Staff beside a patient need something firm to hold on a rotating nozzle. It starts from the flat aluminium underside of the housing, 230 mm left of the beam and 470 behind it, where a thick backing pad lies inside. The nozzle's cover reaches 384 mm behind the beam and 487 to the left, and the hold must be reachable from beyond its left side. Nothing may come lower than 450 mm below the housing, where the nozzle ends. Allow for a 500 N pull at the free end in any direction. A separate 3 mm aluminium cap is welded over that end, so that no hand meets the open tube. Eight are needed a year.

The path must drop behind the cover, pass it sideways and end in reach, so a single bent bar is simpler than a welded frame. It goes 35 mm down, turns left on a 150 radius, runs 50 level, then dips 48 degrees on a 200 radius into a straight 200 mm grip. Its end lies 482 mm to the left of the root and about 420 below the housing, inside the limit.

I use a 50 x 100 x 3 mm hollow section. The pull acts up to 0.63 m from the root: 313 N m in the weaker direction gives 21 MPa, low enough for a welded aluminium joint.

The outer skin stretches about 17 % in the tighter bend, too much for aged 6063. The section is therefore bent soft and aged to T6 afterwards.

The part in CadQuery (millimetres):

```python
"""Nozzle handle. The origin is the middle of its root, on the housing's underside; -Y points down, -X to the left and +Z to the front."""

import math
import cadquery as cq


def sin(a):
    return math.sin(math.radians(a))


def cos(a):
    return math.cos(math.radians(a))


def step(pose, leg, part=1.0):
    """The pose (x, y, heading) after a leg: a length, or (angle, radius) with a left turn positive."""
    x, y, h = pose
    if not isinstance(leg, tuple):
        return x + part * leg * cos(h), y + part * leg * sin(h), h
    r, k = math.copysign(leg[1], leg[0]), h + part * leg[0]
    return x + r * (sin(k) - sin(h)), y - r * (cos(k) - cos(h)), k


HANDLE = (50, 100, 3)
HANDLE_LEGS = [35, (-90, 150), 50, (48, 200), 200]


def rounded(w, h, r):
    return cq.Sketch().rect(w, h).vertices().fillet(r).reset()


def bent(section, pose, legs):
    """A section bent in the XY plane; its own x points to the left of the path."""
    body = cq.Workplane()
    for leg in legs:
        x, y, h = pose
        plane = cq.Plane(origin=(x, y, 0), xDir=(-sin(h), cos(h), 0), normal=(cos(h), sin(h), 0))
        face = cq.Workplane(plane).placeSketch(section)
        if isinstance(leg, tuple):
            side = math.copysign(1, leg[0])
            body = body.union(face.revolve(abs(leg[0]), (side * leg[1], 0, 0), (side * leg[1], side, 0)))
        else:
            body = body.union(face.extrude(leg))
        pose = step(pose, leg)
    return body


def make_nozzle_handle():
    w, h, wall = HANDLE
    outer = bent(rounded(w, h, 2 * wall), (0, 0, -90), HANDLE_LEGS)
    inner = bent(rounded(w - 2 * wall, h - 2 * wall, wall), (0, 0, -90), HANDLE_LEGS)
    return outer.cut(inner)


result = make_nozzle_handle()
```
